A carriage runs on rails along a beam, and hooked keepers under the beam stop it from leaving the track if a rail guide fails. This part hangs one keeper from the carriage's side face. Measured down from the carriage's top face, that side face has two M4 threads, 12 mm apart, at 8 mm. The keeper is 66 mm wide and lies in the same plane as the side face; its top edge is at 23 mm and its two M4 threads, 48 mm apart, are at 45 mm. In a failure the keeper is pulled down with 400 N, acting up to 29 mm inward of that plane. Nothing may stand above the carriage's top. Used indoors; 240 a year.

Both neighbours lie in one plane, so a flat plate does the job without a bend. I laser-cut it from 4 mm 6061-T6 and tumble it to take off the edges.

It is 66 mm wide, like the keeper, and starts 1 mm below the carriage's top. Four 4.5 mm holes take the M4 screws: two at 12 mm spacing above, two at 48 mm below.

A 28 × 7 mm slot lies between the two rows, and the lower edge is notched between two feet. The weakest section lies at the keeper's screws, where notch and holes leave 31 mm of width. With 400 N at the hook's tip, 31 mm from the plate's middle, the moment is 12.4 N m and the bending stress is 12,400 / (31 × 4² / 6) = 150 MPa. The material yields at about 276 MPa. The direct pull adds about 3 MPa. All corners of the outline have a 4 mm radius.

The model, in CadQuery:

```python
"""Bracket. z = 0 is the beam's underside, 93 mm below the carriage's top; y = 0 is the carriage's side face, and -y points outward."""

import cadquery as cq

CLEARANCE = {2.5: 2.9, 3: 3.4, 4: 4.5, 5: 5.5, 6: 6.6, 8: 9, 10: 11}
RAIL_Z = 49
BLOCK_H = 28
CARRIAGE_T = 16
CARRIAGE_Z = RAIL_Z + BLOCK_H
BRACKET_W = 66
BRACKET_T = 4
BRACKET_SCREW_X = 18
KEEPER_SCREW_X = 24
KEEPER_SCREW_Z = 48

BRACKET_SCREWS = [(x, CARRIAGE_Z + CARRIAGE_T / 2) for x in (-BRACKET_SCREW_X + 12, BRACKET_SCREW_X - 12)]
KEEPER_SCREWS = [(x, KEEPER_SCREW_Z) for x in (-KEEPER_SCREW_X, KEEPER_SCREW_X)]

half, top = BRACKET_W / 2, CARRIAGE_Z + CARRIAGE_T - 1
bracket = (
    cq.Workplane("XZ")
    .polyline([(-half, top), (-half, 42), (-half + 4, 26), (-half + 14, 26), (-12, 52), (12, 52), (half - 14, 26), (half - 4, 26), (half, 42), (half, top)])
    .close()
    .extrude(BRACKET_T)
    .edges("|Y")
    .fillet(4)
    .pushPoints([(0, 64)])
    .slot2D(28, 7)
    .cutBlind(BRACKET_T)
    .pushPoints(BRACKET_SCREWS + KEEPER_SCREWS)
    .circle(CLEARANCE[4] / 2)
    .cutBlind(BRACKET_T)
)

result = bracket
```
